- The grip by which a person switches a 1200 A breaker; also the barrier between the hand and a live steel mechanism.
- Datum: the pivot axis, handle upright. It swings 16.5° toward the window's minus end, to on, and 16° toward its plus end, to reset. A hard push there takes up play and carries it on to a steel stop at 16.5°.
- Sits on a steel bridge 24 mm wide in the direction of swing, its top 55.5 mm from the axis, between steel cheeks 41 mm apart. Two spring hooks of 2.8 mm wire lie on the bridge, 12.4 mm either side of the middle and up to 6 mm each way in the direction of swing.
- The breaker's cover closes over it, with a cylindrical hollow of 61.15 mm radius about the axis.
- The cover's window is 42.4 mm wide. At 74.5 mm from the axis it runs from −32 to +29 mm; its ends lean inward at 16.5°. It must stay shut in every position.
- Push: up to 150 N. An extension lever may be fitted.
- 4,000 a year.

Live steel below and a bare hand above call for an insulator that stays stiff near arcs. Glass-filled polyester, pressed in a heated mould and drawn along the grip, makes it in one piece.

A curved shield, 3.75 mm thick and 60.75 mm in outer radius, runs 0.4 mm under the cover's hollow. It spans 46° each way, so at full swing it still laps some 4 mm past the window's far end. The cover over it also keeps the handle on its bridge, where two lips fit with 0.1 mm of play. Slots clear the spring hooks.

The grip is 12 x 40 mm at its root and ends 88.5 mm from the axis. It clears the window's plus end by about 1.3 mm at 16° and 0.76 mm at 16.5°, so a hard push to reset lands on the steel stop. A root of 14 mm would overlap that end by 0.24 mm at 16.5°, and the cover would take the push. One of 13 mm would leave 0.26 mm, but the mechanism and the cover can each shift 0.15 mm in the case, which could use that up. A push of 150 N at the tip bends the root with about 5.2 MPa. A pocket from below leaves 4.5 mm walls in the middle of the grip; its two ends stay solid, some 11 mm thick, and set the curing time. A 4 x 14 mm recess in the tip locates the extension.

The part in build123d (millimetres):

```python
"""Main handle. About its pivot, upright. Its lips straddle the yoke's bridge, and the shield shuts the window in every position."""

from math import cos, dist, radians, sin
from build123d import *

DRAFT = 0.5
SIDES = (-1, 1)
THROW = 16.5
PLAY = 0.1

# In units of the frame's scale
HANDLE_PIVOT = (0, 15)
BRIDGE = 35
BRIDGE_HALF = 8
SHIELD = (38, 40.5)
SADDLE_LIP = (3.5, 3.5)

# The main breaker
SCALE = 1.5
DEPTH, AXIS = 140, 51  # its face and its crossbar, from its back
CHEEK, YOKE_T = 20.5, 3.04
SHIELD_ANGLE, SHIELD_W = 46, 52
MAIN_SPRING, SPRING_Y = (15.3, 2.8), 12.4
GRIP = (12, 40, 22)  # thin enough to clear the window's end at the steel stop
SOCKET = (4, 14, 2)


def polar(origin, length, angle):
    """The point at this distance from origin, leaning from upright toward the load end."""
    return origin[0] + length * sin(radians(angle)), origin[1] + length * cos(radians(angle))


CUT = Mode.SUBTRACT


def outline(points, radius=0, sharp=()):
    """A polygon whose corners are rounded, but for those in sharp."""
    area = sum(a[0] * b[1] - b[0] * a[1] for a, b in zip(points, [*points[1:], points[0]]))
    with BuildSketch() as sketch:
        Polygon(*(points if area > 0 else points[::-1]), align=None)
        if radius:
            fillet(corners(sketch, sharp), radius)
    return sketch.sketch


def corners(sketch, but=()):
    """The vertices at which a sketch's edges meet at an angle."""
    ends = [(edge @ end, edge % end) for edge in sketch.edges() for end in (0, 1)]
    found = []
    for vertex in sketch.vertices():
        a, b = (way for point, way in ends if (point - Vector(vertex)).length < 0.001)
        if a.cross(b).length > 0.01 and all(dist((vertex.X, vertex.Y), point) > 0.001 for point in but):
            found.append(vertex)
    return found


def drafted(x0, x1, width, z0, z1, ys=(0,), radius=0, mode=Mode.ADD, draft=DRAFT):
    """Moulded blocks or pockets about each of ys, which narrow from z0 to z1."""
    planes = [Plane(((x0 + x1) / 2, y, z0), x_dir=(1, 0, 0), z_dir=(0, 0, z1 - z0)) for y in ys]
    shape = outline([(s * (x1 - x0) / 2, t * width / 2) for s, t in ((-1, -1), (1, -1), (1, 1), (-1, 1))], radius)
    extrude([plane * shape.face() for plane in planes], abs(z1 - z0), taper=draft, mode=mode)


k, (thick, wide, proud) = SCALE, GRIP
seat, tip = BRIDGE * k + YOKE_T, DEPTH - AXIS - HANDLE_PIVOT[1] * k + proud
edge, (lip, deep), (coil, wire) = BRIDGE_HALF * k + PLAY / 2, (v * k for v in SADDLE_LIP), MAIN_SPRING
with BuildPart() as handle:
    with BuildSketch(Plane.XZ):
        Circle(SHIELD[1] * k)
        Circle(SHIELD[0] * k, mode=CUT)
        add(outline([(0, 0), polar((0, 0), 80 * k, SHIELD_ANGLE), polar((0, 0), 80 * k, -SHIELD_ANGLE)]), mode=Mode.INTERSECT)
    extrude(amount=SHIELD_W / 2, both=True)
    drafted(-40 * k, 40 * k, SHIELD_W, 25 * k, 45 * k, mode=Mode.INTERSECT)
    drafted(-edge - lip, edge + lip, 2 * CHEEK - 1, SHIELD[0] * k + 0.5, seat - deep)
    with BuildSketch(Plane.XY.offset(SHIELD[0] * k + 0.5)):
        RectangleRounded(thick, wide, 2.5 * k)
    extrude(amount=tip - SHIELD[0] * k - 0.5, taper=2)
    fillet(handle.edges().group_by(Axis.Z)[-1], k)
    saddle = [(edge, seat), polar((edge, seat), -2 * deep, -THROW - 1)]
    extrude(Plane.XZ * outline(saddle + [(-x, z) for x, z in saddle[::-1]]), CHEEK, both=True, mode=CUT)
    drafted((wire - coil) / 2, (coil - wire) / 2, 1.5 * wire, seat, seat + 1.1 * wire, [s * SPRING_Y for s in SIDES], mode=CUT)  # clears the springs' hooks
    if thick > 10:
        drafted(4.5 - thick / 2, thick / 2 - 4.5, 2 * (SPRING_Y - 2 * wire), seat, tip - 4.5, radius=1, mode=CUT)
    across, along, sunk = SOCKET  # locates an extension handle
    drafted(-across / 2, across / 2, along, tip, tip - sunk, radius=1, mode=CUT)

result = handle.part
```
